The robot weighs 36 kg and walks on stone, parquet and carpet. It needs a grippy, quiet underside on each foot: 10,000 a year, left and right alike if possible.

Take the point under the ankle as datum, x forward. The rigid foot plate above is flat, 195 mm long from x = -63 to 132, and 66 mm wide at the front. A plastic shoe surrounds the plate, and its lower edge will be drawn to follow your outline.

The shoe is held by five screws with 5.5 mm heads, driven from below through the plate at (64, ±14), (92, 0) and (-53.5, ±11). Worn shoes are changed without disturbing your part.

The ankle can press the toe down with 50 N m at most. Sideways the robot balances on one foot, so width is welcome.

A flat piece with a plain outline needs no mould. I cut it from 4 mm rubber sheet on a steel-rule die, and bond it to the plate.

The ankle's torque sets the length. The robot's 353 N at the toe's tip, 143 mm ahead, takes 353 x 0.143 = 50 N m, all that the ankle has; a longer toe couldn't be used. The heel reaches 69 mm back.

The front is 80 mm wide and the heel 70, some 7 mm more than the plate on each side at the front. For standing on one foot that gives 36 mm of support to either side of the ankle, growing to 40 mm at the front. The overhang lies under the shoe's edge. With full weight spread over about 14,600 mm², the pressure is only 0.024 MPa.

Five 7 mm holes let the screw heads and a driver through, so the shoe comes off while the sole stays on. The outline is symmetrical, and one die serves both feet.

The model, in CadQuery:

```python
"""Sole."""

import math
import cadquery as cq

SOLE_THICK = 4
SOLE_OUTLINE = [(-34, 0, 35), (106, -3, 37), (106, 3, 37)]
SOLE_HOLE = 7
SHOE_SCREWS, HEEL_SCREWS = [(64, -14), (64, 14), (92, 0)], [(-53.5, -11), (-53.5, 11)]


def belt(discs):
    """The outline of a belt round discs, as a closed wire on a workplane."""
    normals = []
    for k, (x, y, r) in enumerate(discs):
        x0, y0, r0 = discs[k - 1]
        dx, dy = x - x0, y - y0
        normals.append(math.atan2(dy, dx) - math.acos((r0 - r) / math.hypot(dx, dy)))

    def spot(k, angle):
        x, y, r = discs[k]
        return (x + r * math.cos(angle), y + r * math.sin(angle))

    outline = cq.Workplane("XY").moveTo(*spot(-1, normals[0]))
    for k, (enter, leave) in enumerate(zip(normals, normals[1:] + normals[:1])):
        sweep_angle = (leave - enter) % math.tau
        outline = outline.lineTo(*spot(k, enter)).threePointArc(
            spot(k, enter + sweep_angle / 2), spot(k, leave)
        )
    return outline.close()


result = (
    belt(SOLE_OUTLINE)
    .extrude(SOLE_THICK)
    .faces(">Z")
    .workplane(origin=(0, 0, SOLE_THICK))
    .pushPoints(SHOE_SCREWS + HEEL_SCREWS)
    .hole(SOLE_HOLE)
)
```
